A pallet truck's drive frame has two upright side plates, 12 mm thick and 300 mm apart inside, standing on a base plate. A 300 mm wide shelf joins them, its underside 135 mm above the base plate. The frame needs a piece that closes its front end and stops the side plates from leaning over when the steered wheel between them pushes sideways with up to 5.6 kN. Between the side plates the base plate is solid only ahead of their front edges, the shelf reaches 18 mm ahead of those edges, and the turning drive unit comes within 22 mm behind them. The truck works indoors on dry floors; 200 pieces are needed a year.

The piece works in shear between base plate, shelf and side plates, so a flat plate does it. I put it against the front edges of the side plates, which keeps it out of the drive unit's sweep. At 135 high it fills the space from base plate to shelf.

The side plates measure 324 over their outer faces. I make the wall 340 wide, so 8 mm stands out at each side as a ledge for a fillet weld. The shelf's front edge lies 6 mm ahead of it and gives the top weld the same kind of ledge.

Shear is only 5,600 N / (300 x 12) = 1.6 MPa, so strength would allow a thinner plate. I keep 12 mm S355 because it is cut from the same sheet as the side plates and takes the same weld settings. It is a plain laser-cut rectangle, powder coated with the frame.

The part in FreeCAD (millimetres):

```python
"""Front wall, drawn flat: x runs across the truck, y is the height above the floor (the base plate's top is at 105), and z runs back to the side plates."""

import FreeCAD as App
import Part
from FreeCAD import Vector

DECK = 105
CHEEK_Y = 150
CHEEK_T = 12
CHEEK_OUT = CHEEK_Y + CHEEK_T
SHELF_Z = 240


def make_front_wall():
    return Part.makeBox(2 * (CHEEK_OUT + 8), SHELF_Z - DECK, CHEEK_T, Vector(-CHEEK_OUT - 8, DECK, 0))


result = make_front_wall()
Part.show(result)
```
